A small gearbox in a robot vacuum's wheel arm needs its lid, which also steadies the far ends of the shafts. Heights are z; zero is the wheel's axis at the tyre's face, x toward the motor.

The housing's rim lies at z 12.5. It follows radii of 15.3 about the axle, 14.9 about (14.5, 7.1), 13.6 about (29.2, 0.3), 11.3 about (43.4, 3.1) and 15.8 about the motor at (53.7, -1.9), with 1.6 mm walls. Steel pins of 3, 2 and 2 mm stand at the middle three points, up to z 17.6. Their gears reach z 15.2, 15.2 and 14.2 and need 0.3 mm of float. An oiled bronze bush, 6 × 4, sits over the axle from z 13.7; a gear of radius 12.75 about (14.5, 7.1) passes it up to z 14.9.

Screws of 2.3 × 8 enter at (-5.7, -15.4), (18, -11.2), (32, 14.9), (-7.2, 14.3), (45.9, -11.6) and (63, 4.7). Stay below z 21. Yearly need: 200,000.

The lid is a bearing plate as much as a dust cover, so creep matters. Polycarbonate creeps less than ABS and moulds well in a 1.5 mm wall.

The roof has two levels, 16 and 17 mm. The higher one lies only over the two taller gears, and each ceiling leaves its gear 0.3 mm of float. Closed bosses rise to 19 mm over the axle and the pins. Their blind sockets are 0.12 mm wider than the pins and leave 0.3 mm above them, so no pin can hold the lid open.

The bush's seat is 6.01 mm wide. Oiled bushes are sold 0.02 to 0.03 mm over 6 mm, so this makes a light press of 0.01 to 0.02 mm and leaves 3.5 to 7 MPa of hoop stress in the boss. A seat of 5.99 mm would press by 0.03 to 0.04 mm and leave 10 to 14 MPa, where oil could crack polycarbonate. The seat is open on one side, where the large gear passes 0.35 mm from the bush.

Lips 1.2 mm deep reach inside the housing's wall with 0.12 mm of play; they locate the lid and lengthen the way in for dust. The screw heads sit in pockets.

CAD program (CadQuery, mm):

```python
"""Left cover."""

from math import acos, atan2, cos, degrees, hypot, radians, sin, sqrt, tan
import cadquery as cq


def polar(radius, angle, start=(0, 0)):
    return start[0] + radius * cos(radians(angle)), start[1] + radius * sin(radians(angle))


def lean(height, angle=1):
    """How far a drafted wall moves over its height."""
    return height * tan(radians(angle))


DRAFT = 1
FINE_DRAFT = 0.6  # the screws' pockets
LEAD_IN = 0.3
CORNER = 0.5  # inside corners of mouldings
CENTRES, BEARINGS = [16.1, 16.2, 14.5, 11.4], [26, -24.5, 11, -26]  # from each shaft to the next, starting at the axle
SHAFTS = [(0, 0)]
for distance, bearing in zip(CENTRES, BEARINGS):
    SHAFTS.append(polar(distance, bearing, SHAFTS[-1]))
AXLE, GEAR_C, GEAR_B, GEAR_A, MOTOR = SHAFTS
PIN_D = 2  # ISO 3096 needle roller, gears A and B
BIG_PIN_D = 3  # ISO 3096 needle roller, gear C
PIN_TOP = 17.6
PIN_SLIP = 0.12
PIN_BOSS_WALL = 1.5
PIN_ROOM = 0.3  # over each pin in the cover's socket; the rollers' length is h13, so none is longer than drawn
GEAR_PINS = [(GEAR_A, PIN_D), (GEAR_B, PIN_D), (GEAR_C, BIG_PIN_D)]
END_BUSH_D, END_BUSH_L, END_BUSH_Z = 6, 4, 13.7
END_BUSH_EASE = 0.01  # above the bush's nominal size; the oiled bush is sold 0.02 to 0.03 oversize, which leaves a light press; the core pin is tuned to IT7
SEAM = 12.5
WALL = 1.6
AXLE_LOBE, C_LOBE, B_LOBE, A_LOBE, MOTOR_LOBE, SCREW_LOBE = 15.3, 14.9, 13.6, 11.3, 15.8, 3.3
SCREWS = [(-5.7, -15.4), (18, -11.2), (32, 14.9), (-7.2, 14.3), (45.9, -11.6), (63, 4.7)]  # four in ears, two inside the motor end
OUTLINE = [  # centre, radius, and the radius of the hollow that leads to the next (None: a straight flank)
    (AXLE, AXLE_LOBE, 1.5), (SCREWS[0], SCREW_LOBE, 1.5), (AXLE, AXLE_LOBE, 2), (SCREWS[1], SCREW_LOBE, 1),
    (GEAR_B, B_LOBE, 3.5), (MOTOR, MOTOR_LOBE, 3), (GEAR_A, A_LOBE, 2.5), (SCREWS[2], SCREW_LOBE, 1.2),
    (GEAR_C, C_LOBE, 2.5), (AXLE, AXLE_LOBE, 1.5), (SCREWS[3], SCREW_LOBE, 1.5)]
SCREW_CLEAR = 2.5
SCREW_POCKET = 4.6
SCREW_SEAT = 13.7
FLANGE_TOP, COLLAR_TOP, LOW_TOP, HIGH_TOP, BOSS_TOP = 14, 15.6, 16, 17, 19
COVER_WALL, COVER_ROUND, BOSS_BLEND = 1.5, 0.6, 0.4
LOW_DOME = [(AXLE, AXLE_LOBE - WALL, 1), (GEAR_C, C_LOBE - 0.1, 3), (GEAR_B, B_LOBE - WALL, 4), (MOTOR, MOTOR_LOBE, 0.8),
            (GEAR_A, A_LOBE - 1.8, 8), (GEAR_C, C_LOBE - 0.8, 3)]
DOME_SHOULDER = [(-6, 10), (4, 10), (4, 14.5), (-6, 14.2)]  # carries the low dome out to the edge, from the upper rear screw to gear C
HIGH_DOME = [(GEAR_C, C_LOBE, 10), (GEAR_B, 8, 12)]
COVER_ROOM = [(AXLE, 12.2, 2.5), (GEAR_C, 13.2, 4.5), (GEAR_B, 10.5, 5), (MOTOR, 12.9, None), (GEAR_A, 8, 10), (GEAR_C, 12.4, 4)]
AXLE_BOSS_D = 8.7
LIPS = [(AXLE, AXLE_LOBE, 105, 290), (GEAR_B, B_LOBE, 250, 300), (MOTOR, MOTOR_LOBE, 260, 375), (MOTOR, MOTOR_LOBE, 58, 100)]
LIP_T, LIP_H, LIP_PLAY = 1.1, 1.2, 0.12


def lobed(lobes, grow, z):
    """An outline of round lobes at height z, taken anticlockwise, and the hollows between them."""
    leave, hollow, arrive = [], [], []
    for (a, ra, blend), (b, rb, _) in zip(lobes, lobes[1:] + lobes[:1]):
        span, way = hypot(b[0] - a[0], b[1] - a[1]), degrees(atan2(b[1] - a[1], b[0] - a[0]))
        middle = None
        if blend:
            out = way - degrees(acos((span ** 2 + (ra + blend) ** 2 - (rb + blend) ** 2) / (2 * span * (ra + blend))))
            centre = polar(ra + blend, out, a)
            into = degrees(atan2(centre[1] - b[1], centre[0] - b[0]))
            middle = polar(blend - grow, out + 180 - (out - into) % 360 / 2, centre)
        else:
            out = into = way - degrees(acos((ra - rb) / span))
        leave.append(out)
        hollow.append(middle)
        arrive.append(into)
    outline = cq.Workplane("XY", origin=(0, 0, z)).moveTo(*polar(lobes[0][1] + grow, arrive[-1], lobes[0][0]))
    for k, (centre, radius, _) in enumerate(lobes):
        after, start = lobes[(k + 1) % len(lobes)], arrive[k - 1]
        sweep = (leave[k] - start) % 360
        outline = outline.threePointArc(
            polar(radius + grow, start + sweep / 2, centre), polar(radius + grow, leave[k], centre))
        end = polar(after[1] + grow, arrive[k], after[0])
        outline = outline.threePointArc(hollow[k], end) if hollow[k] else outline.lineTo(*end)
    return outline.close().val()


def sector(centre, inner, outer, start, end):
    """A lip that hangs from the seam; all its walls narrow by the draft on the way down."""
    spare = 5  # degrees past each end, trimmed off at the draft
    ring = (
        cq.Workplane("XZ")
        .polyline([(inner, 0), (outer, 0), (outer - lean(LIP_H, DRAFT), -LIP_H), (inner + lean(LIP_H, DRAFT), -LIP_H)])
        .close()
        .revolve(end - start + 2 * spare, (0, 0, 0), (0, 1, 0))
        .rotate((0, 0, 0), (0, 0, 1), start - spare)
    )
    for angle, side in ((start, -1), (end, 1)):
        trim = (
            cq.Workplane("XY")
            .box(2 * outer, outer / 4, 4 * LIP_H, centered=(False, True, True))
            .translate((0, side * outer / 8, 0))
            .rotate((0, 0, 0), (1, 0, 0), -side * DRAFT)
            .rotate((0, 0, 0), (0, 0, 1), angle)
        )
        ring = ring.cut(trim)
    return ring.translate((*centre, SEAM))


def drafted(lobes, start, end, grow=0):
    """The lobed outline at height start, drawn to height end; it narrows by the draft on its way."""
    foot = lobed(lobes, grow, start)
    top = lobed(lobes, grow - lean(end - start, DRAFT), end)
    return cq.Workplane(obj=cq.Solid.makeLoft([foot, top], True))


def post(at, diameter, start, end, draft=DRAFT):
    """A round boss or core pin of that diameter at height start; it narrows by the draft toward end."""
    height = abs(end - start)
    foot, way = cq.Vector(*at, start), cq.Vector(0, 0, 1 if end > start else -1)
    if not draft:
        return cq.Solid.makeCylinder(diameter / 2, height, foot, way)
    return cq.Solid.makeCone(diameter / 2, diameter / 2 - lean(height, draft), height, foot, way)


def mouth(at, diameter, z, way):
    """The lead-in of a hole that starts at height z and runs that way."""
    return post(at, diameter + 2 * LEAD_IN, z, z + way * 1.5 * LEAD_IN, 45)


def rounded(body, radius=CORNER):
    """The body with the edges of its top face rounded."""
    return body.faces(">Z").edges().fillet(radius)


def dome(lobes, top):
    return rounded(drafted(lobes, FLANGE_TOP, top, -lean(FLANGE_TOP - SEAM)), COVER_ROUND)


def cap(at, diameter, level):
    """A closed boss over a shaft, blended into the dome at that level."""
    top, foot = diameter / 2, diameter / 2 + lean(BOSS_TOP - level)
    sagitta = BOSS_BLEND * (1.1 - sqrt(1.1 ** 2 - 0.5))
    middle = BOSS_BLEND / 2 - sagitta / sqrt(2)
    boss = (
        cq.Workplane("XZ")
        .moveTo(foot + BOSS_BLEND, level)
        .lineTo(foot + BOSS_BLEND, level - 0.5)
        .lineTo(0, level - 0.5)
        .lineTo(0, BOSS_TOP)
        .lineTo(top, BOSS_TOP)
        .lineTo(foot, level + BOSS_BLEND)
        .threePointArc((foot + middle, level + middle), (foot + BOSS_BLEND, level))
        .close()
        .revolve(360, (0, 0, 0), (0, 1, 0))
    )
    return rounded(boss, COVER_ROUND).translate((*at, 0))


def make_left_cover():
    cover = drafted(OUTLINE, SEAM, FLANGE_TOP)
    shoulder = (
        cq.Workplane("XY", origin=(0, 0, FLANGE_TOP))
        .polyline(DOME_SHOULDER)
        .close()
        .extrude(LOW_TOP - FLANGE_TOP, taper=DRAFT)
    )
    cover = cover.union(dome(LOW_DOME, LOW_TOP)).union(dome(HIGH_DOME, HIGH_TOP)).union(rounded(shoulder, COVER_ROUND))
    for at in SCREWS[:4]:
        cover = cover.union(post(at, 2 * (SCREW_LOBE - lean(FLANGE_TOP - SEAM)), FLANGE_TOP, COLLAR_TOP))
    cover = cover.union(cap(AXLE, AXLE_BOSS_D, LOW_TOP))
    for at, pin in GEAR_PINS:
        cover = cover.union(cap(at, pin + 2 * PIN_BOSS_WALL, LOW_TOP if at == GEAR_A else HIGH_TOP))

    # the room over the gears
    low, high = LOW_TOP - COVER_WALL, HIGH_TOP - COVER_WALL
    room = rounded(drafted(COVER_ROOM, SEAM, low))
    for at in SCREWS:
        room = room.cut(post(at, 2 * SCREW_LOBE, LOW_TOP, SEAM))
    cover = cover.cut(room).cut(rounded(drafted(HIGH_DOME, SEAM, high, -COVER_WALL)))
    for centre, lobe, start, end in LIPS:
        outer = lobe - WALL - LIP_PLAY
        cover = cover.union(sector(centre, outer - LIP_T, outer, start, end))

    # blind sockets for the pins and the bush
    for at, pin in GEAR_PINS:
        ceiling = low if at == GEAR_A else high
        cover = cover.cut(post(at, pin + PIN_SLIP, ceiling, PIN_TOP + PIN_ROOM, 0)).cut(mouth(at, pin + PIN_SLIP, ceiling, 1))
    cover = cover.cut(post(AXLE, END_BUSH_D + END_BUSH_EASE, SEAM, END_BUSH_Z + END_BUSH_L, 0)).cut(mouth(AXLE, END_BUSH_D, low, 1))
    # the seat opens toward gear C, which passes close by
    opening = (
        cq.Workplane("XY", origin=(0, 0, SEAM))
        .box(END_BUSH_D, END_BUSH_D / 2, high - SEAM, centered=(False, True, False))
        .rotate((0, 0, 0), (0, 0, 1), BEARINGS[0])
    )
    cover = cover.cut(opening)
    for at in SCREWS:
        cover = cover.cut(post(at, SCREW_CLEAR, SEAM, SCREW_SEAT, 0)).cut(post(at, SCREW_POCKET, SCREW_SEAT, HIGH_TOP, -FINE_DRAFT))
    return cover


result = make_left_cover()
```
